- Hinge bearing for a pump's swinging track, one at each end; it also keeps the track centred endwise.
- Datum: the track's end face, on the hinge axis.
- Track: aluminium, 110 mm long, with a 12 mm hole, 11 deep. The metal round the hole reaches about 8 mm from the axis.
- Pin: fixed, steel, 10 mm diameter, running right through.
- Frame plate: 13 mm from the datum face when the track is centred. Total end play of the track: about 0.4 mm.
- A rotor sweeps to 15 mm from the hinge axis.
- Load 170 N, while still. It swings 90° by hand at tube changes, and cannot be greased near the liquid.
- 800 a year.

It moves slowly and seldom, without grease and sometimes wet, so I choose plain acetal on the steel pin. At 800 a year it is turned from bar.

The shank is 12.08 mm in diameter and 10 mm long: pressed in by 0.08 mm, and 1 mm short of the hole's bottom, so that the flange seats first. A 0.3 mm chamfer starts it. On that length alone, 170 N over 10 × 10 mm is 1.7 MPa, which acetal carries easily.

The flange does the centring. It is 12.8 mm long, which leaves 0.2 mm to the frame at each end, so no separate spacer is needed. It also keeps the bush from creeping out, as the frame stands right behind it. Its 16 mm diameter matches the metal round the hole and stays 7 mm from the rotor.

The bore is turned to 10.2 mm throughout, 0.2 mm over the pin; pressing in takes up about 0.08 mm of that along the shank, which leaves about 0.12 mm. A 10.1 mm bore would leave only 0.02 mm there: turning tolerance or slight swelling in the wet would use it up, and the track would then bind on its pin.

The model, in OpenSCAD:

```openscad
// Bed bush. Its long flange centres the bed between the end plates, and keeps the bush from creeping out.

$fn = 96;

ROLLER_L = 110;
FRAME_SPAN = 136;
BUSH_D = 12;
BUSH_L = 10;
BUSH_FIT = 0.08;
BUSH_FLANGE_D = 16;
BUSH_BORE = 10.2;  // as turned; pressing in closes it by about 0.08 along the shank
BED_FLOAT = 0.2;
CHAMFER = 0.3;

flange_l = (FRAME_SPAN - ROLLER_L) / 2 - BED_FLOAT;
shank_r = (BUSH_D + BUSH_FIT) / 2;

module bush() {
    rotate_extrude()
        polygon([
            [BUSH_BORE / 2, -BUSH_L],
            [shank_r - CHAMFER, -BUSH_L],
            [shank_r, -BUSH_L + CHAMFER],
            [shank_r, 0],
            [BUSH_FLANGE_D / 2, 0],
            [BUSH_FLANGE_D / 2, flange_l],
            [BUSH_BORE / 2, flange_l]
        ]);
}

bush();
```
